A radar altimeter of 90 g has to hang under a cargo drone's belly and look 12° forward of straight down, with nothing in front of its lens. It is 74 mm across, with a 45 mm round lens boss and two M3 threads 32 mm to either side of its centre. Take as datum the midpoint between two M5 bolts, 20 mm apart across the aircraft, on the flat underside of a beam: the altimeter's seat is centred 31 mm forward of it and 50 mm below. A swinging load gimbal begins 30 mm behind the datum. Allow for rain and for a 100 N knock on the front edge during handling; we build 200 a year.

One strip of 3 mm 5052, laser cut and bent twice, does the whole job. A flange lies under the beam, a web drops behind the altimeter, and the seat runs forward again beneath the flange. The web's rear face is 20 mm behind the bolts, which leaves 10 mm to the gimbal.

The second bend is made 12° off square, so the aim comes from the part and needs no wedge or adjustment. The seat is 92 mm wide with a round front and a 46 mm opening for the lens boss. The M3 screws enter from below.

The opening is the weak section. A 100 N knock 46 mm ahead of it gives 4.6 N m on 39 mm of remaining width, or 78 MPa, well under the sheet's yield of about 190 MPa. The inside bend radius is 4 mm.

The model, in CadQuery:

```python
"""Sensor ring. Bright bracket of the downward radar.

Forward is -y and up is +z. The datum, midway between the M5 bolts on the beam's underside, is at (0, -68, -71.5).
"""

import math
import cadquery as cq


def tan(degrees):
    return math.tan(math.radians(degrees))


def sin(degrees):
    return math.sin(math.radians(degrees))


def cos(degrees):
    return math.cos(math.radians(degrees))


BOTH = (1, -1)
CLEAR = {3: 3.4, 4: 4.5, 5: 5.5, 6: 6.6, 8: 9, 10: 11}
FRAME_H = 80
FRAME_Z = FRAME_H / 2
SHEET = 1.5
BELLY_Z = -FRAME_Z - SHEET
SLING_H = 30
SLING_Z = BELLY_Z - SLING_H
SENSOR_BOLTS = [(x * 10, -68) for x in BOTH]
RING_D = 92
RING_HOLE = 46
RING_T = 3
RING_Y = -100
RING_Z = -124
RING_LEAN = 12
BRACKET_BEND = 4

RING_AT = cq.Plane(
    origin=(0, RING_Y, RING_Z),
    xDir=(1, 0, 0),
    normal=(0, sin(RING_LEAN), cos(RING_LEAN)),
)
ALTIMETER_SCREWS = [(x * 32, 0) for x in BOTH]


def slope(y):
    """Height of the leaning sheet's underside at y."""
    return RING_Z - (y - RING_Y) * tan(RING_LEAN)


web, tip = RING_Y + RING_D / 2 + 6, RING_Y - RING_D / 2
end = SENSOR_BOLTS[0][1] - 10

# The bent strip
strip = (
    cq.Workplane("YZ")
    .polyline([
        (tip, slope(tip)),
        (web, slope(web)),
        (web, SLING_Z),
        (end, SLING_Z),
        (end, SLING_Z - RING_T),
        (web - RING_T, SLING_Z - RING_T),
        (web - RING_T, slope(web - RING_T) + RING_T / cos(RING_LEAN)),
        (tip + RING_T * sin(RING_LEAN), slope(tip) + RING_T * cos(RING_LEAN)),
    ])
    .close()
    .extrude(RING_D / 2, both=True)
    .edges("|X and >>Y[-2]").fillet(BRACKET_BEND)
    .edges("|X and >Y").fillet(BRACKET_BEND + RING_T)
)

# The round front, the sensor's opening and its screws
surround = (
    cq.Workplane(RING_AT)
    .center(0, -RING_D / 2)
    .rect(RING_D + 2, RING_D)
    .extrude(2 * RING_T, both=True)
    .cut(cq.Workplane(RING_AT).circle(RING_D / 2).extrude(2 * RING_T, both=True))
)
opening = cq.Workplane(RING_AT).circle(RING_HOLE / 2).extrude(2 * RING_T, both=True)
screws = (
    cq.Workplane(RING_AT)
    .pushPoints(ALTIMETER_SCREWS)
    .circle(CLEAR[3] / 2)
    .extrude(2 * RING_T, both=True)
)

bolts = (
    cq.Workplane("XY", origin=(0, 0, SLING_Z))
    .pushPoints(SENSOR_BOLTS)
    .circle(CLEAR[5] / 2)
    .extrude(4, both=True)
)

result = strip.cut(surround).cut(opening).cut(screws).cut(bolts)
```
